- Setting: the aft side of an inflatable heat shield, a cone built from stacked inflated rings. The strap ties the stack to the capsule's body.
- Quantity: 32 a year, evenly spaced round the body.
- Datum: the centre of the anchor pin. The pin is 10 mm in diameter and lies across the strap, in a clevis with a 46 mm gap.
- The rings' common tangent, taken over the webbing round them, passes 6.5 mm from the pin's centre, on the side toward the rings, and the strap lies flat on it.
- Far end: the stem of a forked strap, 45 mm wide, begins 1328 mm from the pin along that tangent and runs outward. The two are sewn together.
- Load: about 1 kN along the strap, when the parachute jerks the body and the shield bends forward.
- It is folded for launch. The pin must be removable.

This is a plain tie, so it is flat PBO fabric webbing, cut to length and sewn. It folds with the shield, which no rod or plate would do. At 45 × 1.5 mm it matches the forked strap's stem and goes into the 46 mm clevis with half a millimetre a side. 1 kN gives 15 MPa.

The straight run is 1388 mm from the pin, so 60 mm lies under the fork's stem for sewing.

At the pin the webbing passes on the rings' side and turns back over the pin in an eye of 5 mm inner radius. The strap thus pulls along the rings' tangent without a kink. The returning leg closes at 15° over about 36 mm and then lies on the strap for a 60 mm sewn lap. That gentle angle keeps the first stitches from being peeled open. The pin slides out sideways, and the eye stays whole.

The part in build123d (millimetres):

```python
"""Radial strap. The origin is the middle of its outer end, on the face toward the rings; x runs in to the pin, y away from the rings, z across. The pin's centre is at x = 1388, y = 6.5."""

import math
from build123d import *

def sin(a):
    return math.sin(math.radians(a))


def cos(a):
    return math.cos(math.radians(a))


CONE = 20  # slope of the 70 degree cone
TORUS_R = 190
FIRST_TORUS = 815
WEB_W = 45
WEB_T = 1.5
CHEVRON_STEM = 60
CHEVRON_RUN = 310
EYE_TURN, EYE_LAP = 15, 60
PIN_D = 10
ROOT_PIN = (648, 258)
TORUS_PITCH = 2 * (TORUS_R + WEB_T)


def polar(r, a, z):
    return Vector(r * cos(a), r * sin(a), z)


EYE_AFT = TORUS_R + 2 * WEB_T + PIN_D / 2
EYE_BACK = (FIRST_TORUS - EYE_AFT * sin(CONE) - ROOT_PIN[0]) / cos(CONE)


def strip_side(path, t, lift):
    """One side of a bent strip that starts along x: a number is a straight, a pair a bend's angle and inner radius."""
    at, heading, edges = Vector(0, lift), 0, []
    for step in path:
        if isinstance(step, tuple):
            angle, r = step
            r += t - lift if angle > 0 else lift
            centre = at + polar(r, heading + math.copysign(90, angle), 0)
            mid, end = (centre + (at - centre).rotate(Axis.Z, angle * k) for k in (0.5, 1))
            edges.append(Edge.make_three_point_arc(at, mid, end))
            heading += angle
        else:
            end = at + polar(step, heading, 0)
            edges.append(Edge.make_line(at, end))
        at = end
    return edges


def strip(path, t):
    under, over = (Wire(strip_side(path, t, lift)) for lift in (0, t))
    if under.is_closed:
        return Face(under, [over])
    return Face(Wire([*under.edges(), *over.edges(), *(Edge.make_line(under @ k, over @ k) for k in (0, 1))]))


CHEVRON_START = 4 * TORUS_PITCH - CHEVRON_RUN
EYE_DROP = PIN_D / 2 * (1 + cos(EYE_TURN)) - (10 + WEB_T) * (1 - cos(EYE_TURN)) - 0.1
RADIAL_STRAP = [CHEVRON_START + CHEVRON_STEM + EYE_BACK, (180 + EYE_TURN, PIN_D / 2), EYE_DROP / sin(EYE_TURN), (-EYE_TURN, 10), EYE_LAP]
path = RADIAL_STRAP
t = WEB_T
width = WEB_W

with BuildPart() as part:
    extrude(strip(path, t), width / 2, dir=(0, 0, 1), both=True)

result = part.part
```
